- One of four level legs, at 90 degrees, that hold up the mast of a small wind turbine.
- Datum: the mast's axis. The mast is 60.3 mm across, and the legs' inner ends stand against it.
- Round plates, 150 mm across, are welded over and under the inner ends.
- At radius 543 mm an upright sleeve, 17.2 mm outside, passes through the leg and is welded in above and below. A ground anchor pulls on it with 900 N in a storm.
- At radius 613 mm a levelling foot screws in from below, into a rivet nut that needs a 16 mm hole.
- The whole stand must fit a 1.5 m circle and be light enough to carry.
- Outdoors, powder coated after welding; water must not collect.
- 16,000 a year.

The anchor bends the leg most at the edge of the plates: 900 N × 468 mm is 421 N m. Square tube of 60 × 60 × 2 mm takes that with about 50 MPa, against 235 for S235, and weighs only some 2.2 kg a leg.

The 60 mm width also suits the mast. Four square-cut ends just close round a 60.3 mm pipe, so no mitres are needed: the tube is sawn to 610 mm and drilled.

The anchor sleeve gets a 17.5 mm hole through both walls. The rivet nut's 16 mm hole is in the lower wall only. The end stands 27 mm beyond that hole's centre, which leaves room for a push-in plug. A 10 mm hole below drains the tube, and another above the levelling foot vents it.

CAD program (CadQuery, mm):

```python
"""Cross leg. Square tube along x, its inner end on x = 0, 30.15 mm from the mast's axis, and its underside on z = 0, with a drain, the holes of an anchor sleeve and a rivet nut."""

import cadquery as cq

LEG = 60
LEG_WALL = 2
LEG_CORNER = 4
LEG_L = 610
LEVELLER_X, ANCHOR_X, DRAIN_X = 583, 513, 450  # along the leg, from its inner end
ANCHOR_HOLE_D = 17.5
RIVET_NUT_HOLE = 16
VENT_D = 10

bore = (
    cq.Workplane("YZ", origin=(0, 0, LEG / 2))
    .rect(LEG - 2 * LEG_WALL, LEG - 2 * LEG_WALL)
    .extrude(LEG_L)
    .edges("|X")
    .fillet(LEG_CORNER - LEG_WALL)
)
leg = (
    cq.Workplane("YZ", origin=(0, 0, LEG / 2))
    .rect(LEG, LEG)
    .extrude(LEG_L)
    .edges("|X")
    .fillet(LEG_CORNER)
    .cut(bore)
)

underside = cq.Workplane("XY")
top = cq.Workplane("XY", origin=(0, 0, LEG))
leg = (
    leg.cut(underside.center(LEVELLER_X, 0).circle(RIVET_NUT_HOLE / 2).extrude(LEG / 2))
    .cut(underside.center(ANCHOR_X, 0).circle(ANCHOR_HOLE_D / 2).extrude(LEG))
    .cut(underside.center(DRAIN_X, 0).circle(VENT_D / 2).extrude(LEG / 2))
    .cut(top.center(LEVELLER_X, 0).circle(VENT_D / 2).extrude(-LEG / 2))
)

result = leg
```
